A linear stage is locked by friction between its fixed base and its moving table, whose sides lie flush. Design the link between them; it also has to limit the travel.

Heights are from the bench, lengths from mid travel. The base offers two M3 threads at ±17 mm along the travel, 3.5 mm up. Shim rings there hold the link 0.1 mm off both sides. An M3 screw in the table, 14 mm up, travels with it and must stop at ±13 mm. A knob on that screw, with a 7.5 mm shoulder, presses the link onto the table with about 330 N. Once freed, the link must spring clear by itself. It must hold 30 N along the travel.

Stay between the bench and the table top at 20 mm. Cleanroom air; 500 a year.

The link must be stiff along the travel yet bend 0.1 mm sideways and recover. A flat strip does both, so it is laser-cut from 0.3 mm spring-hard 301 stainless and tumbled to take off the burrs.

It measures 41 × 18 mm and starts 0.5 mm above the bench. The fixing screws sit 10.5 mm below the lock screw, and that height is what bends.

The slot is 29 mm long overall. With a 3 mm screw this gives (29 − 3)/2 = 13 mm each way, so its ends are the travel stops. It is 3.4 mm wide, which leaves the knob's 7.5 mm shoulder about 2 mm of strip on each side.

Friction acts on both faces of the strip: 2 × 0.15 × 330 N is about 100 N, to be tested. Bending is hardest when it is locked at a stop, close to a fixing screw.

The model, in FreeCAD:

```python
"""Lock strap. The knob bends it onto the table's side; the ends of its slot stop the table.

Drawn lying flat: x runs along the travel from its middle, y up from the strap's lower edge, which is STRAP_Z above the bench.
"""

import FreeCAD as App
import Part
from FreeCAD import Vector

SIDE = 65
GRID = 25
BOLT_SINK_D = 11
FULL_TRAVEL = SIDE / 2 - GRID + BOLT_SINK_D / 2  # each way to the stops, where the table's edge just clears two bolt counterbores in the base
LOCK_Z = 14
STRAP_L, STRAP_H, STRAP_T, STRAP_Z, STRAP_R = 41, 18, 0.3, 0.5, 1
STRAP_SCREW_YS, STRAP_SCREW_Z, STRAP_SLOT = (-17, 17), 3.5, 2 * FULL_TRAVEL + 3  # low screws leave the strap length to bend
M3_CLEAR = 3.4


def slot(length, width, height, center):
    r = width / 2
    x = length / 2 - r
    wire = Part.Wire([
        Part.LineSegment(Vector(-x, -r, 0), Vector(x, -r, 0)).toShape(),
        Part.Arc(Vector(x, -r, 0), Vector(x + r, 0, 0), Vector(x, r, 0)).toShape(),
        Part.LineSegment(Vector(x, r, 0), Vector(-x, r, 0)).toShape(),
        Part.Arc(Vector(-x, r, 0), Vector(-x - r, 0, 0), Vector(-x, -r, 0)).toShape(),
    ])
    return Part.Face(wire).extrude(Vector(0, 0, height)).translated(center)


strap = Part.makeBox(STRAP_L, STRAP_H, STRAP_T, Vector(-STRAP_L / 2, 0, 0))
corners = [e for e in strap.Edges if abs(e.CenterOfMass.z - STRAP_T / 2) < 1e-6]
strap = strap.makeFillet(STRAP_R, corners)

strap = strap.cut(slot(STRAP_SLOT, M3_CLEAR, STRAP_T + 2, Vector(0, LOCK_Z - STRAP_Z, -1)))
for y in STRAP_SCREW_YS:
    strap = strap.cut(Part.makeCylinder(M3_CLEAR / 2, STRAP_T + 2, Vector(y, STRAP_SCREW_Z - STRAP_Z, -1)))

result = strap
Part.show(result)
```
